- Holds a motor's encoder lead where it leaves the cover, and lets it turn toward the motor's front at once.
- Datum: the cover's flat face, on the lead's axis; z outward, x rearward, y across.
- Cover: two blind M3 threads, 4.7 mm deep, at y ±9. Its front edge is at x −7.1.
- Lead: 6 mm round. A ferrule flange, 9.5 mm across, lies flush in the cover; a 50 N pull on the lead presses it outward.
- Rubber seal between: 1.5 mm sheet, to be squeezed to 1.2 mm, slotted 5.8 mm wide at the screws. Its bush, 10.6 mm across at the root, rises 3 mm above z 1.2 and must be pressed onto the lead.
- Height limit: z 10.
- Oil mist, IP55, 100 °C. 20,000 a year.

The shape has pockets on both faces and no undercut, so it is moulded in glass-filled PBT.

Two feet, 5.4 mm across and 1.2 mm long, stand on the cover at the screws. They fix the seal's squeeze and carry the screws' force past the rubber. The pocket for the bush is 10 mm at its mouth and 9.6 at its floor, so the bush closes on the lead.

Above the pocket a 1.3 mm web with a 7 mm hole remains. It takes the lead's pull through the rubber: 50 N over π x 9.6 x 1.3 mm² is 1.3 MPa.

From the web upward a scoop, 8 mm wide, opens to the front and lets the lead bend at once. Screw heads seat 5 mm up and sink into the 7.5 mm height; M3 x 10 screws then enter the cover by 3.8 mm. Four cored pockets even out the walls. At 13 mm long the outlet stays 0.6 mm behind the cover's edge.

The part in CadQuery (millimetres):

```python
"""Encoder outlet. Here z = 0 is the body's underside, 1.2 mm above the cover's face; the feet reach down to the cover."""

import cadquery as cq

M3_CLEAR = 3.4
OUTLET_SCREW_Y = 9
HEAD_ROOM = 6.2
OUTLET_L = 13
OUTLET_W = 24
OUTLET_H = 7.5
OUTLET_SEAT = 5
LEAD_SEAL_GAP = 1.2
SEAT_FOOT_D = 5.4
ENCODER_BUSH_D = 10
ENCODER_BUSH_H = 3
OUTLET_HOLE = 7
OUTLET_SCREWS = [(0, way * OUTLET_SCREW_Y) for way in (-1, 1)]
SCOOP_W, SCOOP_FLOOR = 8, 4.3

outline = cq.Sketch().rect(OUTLET_L, OUTLET_W).vertices().fillet(2.5)
outlet = (
    cq.Workplane("XY")
    .placeSketch(outline)
    .extrude(OUTLET_H, taper=1)
    .faces(">Z")
    .edges()
    .fillet(0.6)
)

# screw heads, open to the sides
heads = (
    cq.Workplane("XY", origin=(0, 0, OUTLET_SEAT))
    .pushPoints([(x, y * (1 + 2 / OUTLET_SCREW_Y)) for x, y in OUTLET_SCREWS])
    .slot2D(4 + HEAD_ROOM, HEAD_ROOM, 90)
    .extrude(OUTLET_H, taper=-1)
)
outlet = outlet.cut(heads)

# the scoop through which the lead turns forward
scoop = (
    cq.Workplane("XY", origin=(0, 0, SCOOP_FLOOR))
    .center(-4, 0)
    .slot2D(8 + SCOOP_W, SCOOP_W)
    .extrude(OUTLET_H, taper=-3)
)
outlet = outlet.cut(scoop)

# the bush's seat
bush_seat = cq.Workplane(
    obj=cq.Solid.makeCone(ENCODER_BUSH_D / 2, ENCODER_BUSH_D / 2 - 0.2, ENCODER_BUSH_H)
)
outlet = outlet.cut(bush_seat)
outlet = outlet.cut(cq.Workplane("XY").circle(OUTLET_HOLE / 2).extrude(OUTLET_H))

# feet
foot_plane = cq.Workplane("XY", origin=(0, 0, -LEAD_SEAL_GAP))
feet = foot_plane.pushPoints(OUTLET_SCREWS).circle(SEAT_FOOT_D / 2).extrude(LEAD_SEAL_GAP)
screw_holes = (
    foot_plane.pushPoints(OUTLET_SCREWS)
    .circle(M3_CLEAR / 2)
    .extrude(LEAD_SEAL_GAP + OUTLET_H)
)
outlet = outlet.union(feet).cut(screw_holes)

# cored from below
pockets = cq.Sketch().rarray(8, 14.4, 2, 2).rect(2, 5).reset().vertices().fillet(0.8)
cores = cq.Workplane("XY").placeSketch(pockets).extrude(OUTLET_SEAT - 1.5, taper=1.5)
outlet = outlet.cut(cores)

result = outlet
```
